Design a double gear that turns freely on a fixed 0.8 mm steel pin in a micro servo. It carries 0.047 N m at most, when the drive's overload clutch skips, and turns at up to 880 rpm.

Put the datum at the front of its larger wheel, z rearward. Both neighbours turn about one axis, 5.3 mm from the pin, with module 0.3 and 20 degrees:
- The driver has 9 teeth, 0.56 mm thick on its pitch circle, tip radius 1.77, root radius 1.145, from z -0.4 to 1.35. Ratio 25:9.
- The driven wheel has 25 teeth, tip radius 4.11, root radius 3.485, from z 1.45 to 4.35. Ratio 25:9 again; its teeth are matched to yours.

Backlash is 0.036 mm and root clearance 0.045. A turning thrust face stands at z -0.05, and a fixed one at 4.5. Behind z 1.5 it runs in a slot 3.9 mm wide. From z 2.3 on, the slot is open to the motor's steel can, whose flat lies 1.9 mm from the pin's axis, on the side away from the neighbours' axis. Yearly need: 200,000.

Two ratios of 25:9 make this a 25-tooth wheel and a 9-tooth pinion, moulded as one in acetal, which runs on steel without a bush.

The wheel carries 0.047 / 0.0039 = 12 N and is 1.1 mm wide. That leaves 0.35 mm before the driven wheel, which overlaps it. The pinion carries 33 N, so its teeth run on to z 4.4 and cover the driven wheel's whole width. They are thickened to 0.56 mm on the pitch circle and have full root fillets. At 1.77 mm tip radius they clear the slot by 0.18 mm a side, and the motor's can by 0.13 mm.

The bore is 0.85 mm, with 0.72 mm of plastic between it and the pinion's roots. Overall length is 4.45 mm, so 0.05 mm is free at each end. A ring 0.05 mm high at the pinion's end takes the thrust, and keeps the teeth off the fixed face. The gate's pip lies in a dimple in the wheel's front.

The part in CadQuery (millimetres):

```python
"""Third gear."""

import math
import cadquery as cq

GATE_MARK_DEEP = 0.2
GATE_PIP = 0.7
UP, DOWN = 90, 270
BACKLASH, ROOT_CLEARANCE = 0.12, 0.15  # the three slow ones keep their teeth short and thick
THIRD_MESH = dict(
    module=0.3, angle=20, centres=5.3, counts=(9, 25), tips=(1.77, 4.11), thick=1.86,
    fillets=(0.44, 0.6), backlash=BACKLASH, clearance=ROOT_CLEARANCE, way=DOWN,
)
FOURTH_MESH = {**THIRD_MESH, "way": UP}
RUNNING_PLAY = 0.05
FIRST_Z, FIRST_WIDE = 1.45, 0.8
SECOND_WIDE = 0.8
THIRD_WIDE = 1.1
THRUST_PLAY = 0.05  # at each of a pin's three thrust faces
WHEEL_GAP = 0.2
SECOND_Z = FIRST_Z + FIRST_WIDE + 3 * THRUST_PLAY + WHEEL_GAP
THIRD_Z = SECOND_Z + SECOND_WIDE + 4 * THRUST_PLAY + WHEEL_GAP
THRUST_RING, THRUST_INSET, BORE_LEAD = 0.05, 0.03, 0.1
GEAR_GATE_X = 2.3
GEAR_GATE_MARK = 1.3
BAY_FLOOR = 8.3
SHORT_PIN_D = 0.8


def polar(r, angle):
    return cq.Vector(r * math.cos(angle), r * math.sin(angle))


def involute(angle):
    return math.tan(angle) - angle


def gear_pair(module, angle, centres, counts, tips, thick, fillets, backlash, clearance, way):
    """Pinion and wheel of a mesh. The pinion shows the wheel a tooth, and the wheel shows it a gap."""
    angle, both = math.radians(angle), sum(counts)
    working = math.acos(module * both / 2 * math.cos(angle) / centres)
    wheel_thick = math.pi + both * (involute(working) - involute(angle)) - backlash - thick
    firsts = math.radians(way), math.radians(way + 180 + 180 / counts[1])
    pair = []
    thicks = thick, wheel_thick
    for count, tip, mate_tip, thick, rounding, first in zip(counts, tips, reversed(tips), thicks, fillets, firsts):
        base = module * count / 2 * math.cos(angle)
        root = centres - mate_tip - clearance * module
        foot = max(base + module / 100, root + rounding * module)
        half = thick / count + involute(angle)
        pair.append(dict(count=count, base=base, root=root, foot=foot, tip=tip, half=half, first=first))
    return pair


THIRD_WHEEL = gear_pair(**THIRD_MESH)[1]
THIRD_PINION = gear_pair(**FOURTH_MESH)[0]


def gear_outline(count, base, root, foot, tip, half, first):
    """Involute flanks, joined by full root fillets that run tangent into them."""
    def half_at(r):
        return half - involute(math.acos(base / r))

    def side(r, middle, way):
        return polar(r, middle + way * half_at(r))

    step, slant = 2 * math.pi / count, math.acos(base / foot)
    half_gap = step / 2 - half_at(foot)
    handle = 4 / 3 * (foot * math.cos(half_gap) - root) / math.cos(half_gap + slant)
    radii = [foot + (tip - foot) * share for share in (0, 0.12, 0.35, 0.65, 1)]
    outline = cq.Workplane("XY")
    for k in range(count):
        middle = first + k * step
        start, end, gap = side(foot, middle, 1), side(foot, middle + step, -1), middle + step / 2
        outline = (
            outline
            .spline([side(r, middle, -1) for r in radii])
            .threePointArc(side(tip, middle, 0), side(tip, middle, 1))
            .spline([side(r, middle, 1) for r in reversed(radii)])
            .bezier([
                start,
                start - polar(handle, gap - half_gap - slant),
                end - polar(handle, gap + half_gap + slant),
                end,
            ])
        )
    return outline.close()


def gate_mark(x, d, pip=GATE_PIP):
    """Cutter for the dimple that keeps a pin gate's pip level with the face."""
    return (
        cq.Workplane("XZ", origin=(x, 0, 0))
        .polyline([(pip / 2, 0), (d / 2, 0), (d / 2 - GATE_MARK_DEEP, GATE_MARK_DEEP), (pip / 2, GATE_MARK_DEEP)])
        .close()
        .revolve(360, (0, 0), (0, 1))
    )


wheel = THIRD_WHEEL
wide = THIRD_WIDE
pinion = THIRD_PINION
long = BAY_FLOOR - THRUST_PLAY - THIRD_Z
pin = SHORT_PIN_D

result = (
    gear_outline(**wheel).extrude(wide)
    .union(gear_outline(**pinion).extrude(long - THRUST_RING))
    .union(cq.Workplane("XY").circle(pinion["root"] - THRUST_INSET).extrude(long))
    .faces(">Z").workplane(origin=(0, 0, long))
    .cskHole(pin + RUNNING_PLAY, pin + 2 * BORE_LEAD, 90)
    .cut(gate_mark(GEAR_GATE_X, GEAR_GATE_MARK))
)
```
